One of a pair of ears on a dredging head, between which a lift cylinder's rod is pinned.

Datum: the head's auger axis; X forward, Z up, Y from the robot's middle.
- Pin: 20 mm, at X 32, Z 145.
- Cylinder eye: 40 across, 20 wide, centred at Y 178. It needs 2.5 mm of side float each way.
- Head's roof: flat at Z 110 from X 0 to 72. A lip bar stands on it from X 56.
- A lift arm ends at X 0, Y 168 to 188.
- Load per ear: 9.4 kN either way along the rod, which points backward and 26 to 35 degrees up from the roof.
- Pins on both sides of the head must line up after welding.
- Under water, greased pin.
- Yearly need: 240.

The rod pulls backward 35 mm above the roof, so the ear wants a long foot. It runs from X 2 to 53, between the lift arm's end and the lip bar. Across that 51 × 10 section the bending is 9.4 kN × cos 26° × 35 mm = 296 N·m, or 68 MPa, with about 12 more from the upward pull.

A 21 mm radius round the pin leaves 11 mm of metal beside the hole. The pin bears with 9,400 / (20 × 10) = 47 MPa.

S355 plate, 10 mm thick, is laser cut to this outline. The pin hole is not cut by laser: it is drilled and reamed through all the ears in line after welding, because weld shrinkage would shift finished holes. Ears set 25 mm apart give the eye its float.

CAD program (CadQuery, mm):

```python
"""Rod lug, in side view from the auger's axis: X forward, Y up (the brief's Z). Z = 0 is the middle of the plate's thickness."""

import math
import cadquery as cq

CHEEK_T = 10
EAR_R = 22
PIN_D = 20
HOOD_R = 110
ROD_PIN = (32, 145)


def polar(r, angle, centre=(0, 0)):
    return centre[0] + r * math.cos(math.radians(angle)), centre[1] + r * math.sin(math.radians(angle))


eye = EAR_R - 1
lug = (
    cq.Workplane("XY")
    .moveTo(2, HOOD_R)
    .lineTo(ROD_PIN[0] + eye, HOOD_R)
    .lineTo(*polar(eye, 0, ROD_PIN))
    .threePointArc(polar(eye, 165 / 2, ROD_PIN), polar(eye, 165, ROD_PIN))
    .close()
    .moveTo(*ROD_PIN)
    .circle(PIN_D / 2)
    .extrude(CHEEK_T / 2, both=True)
)

result = lug
```
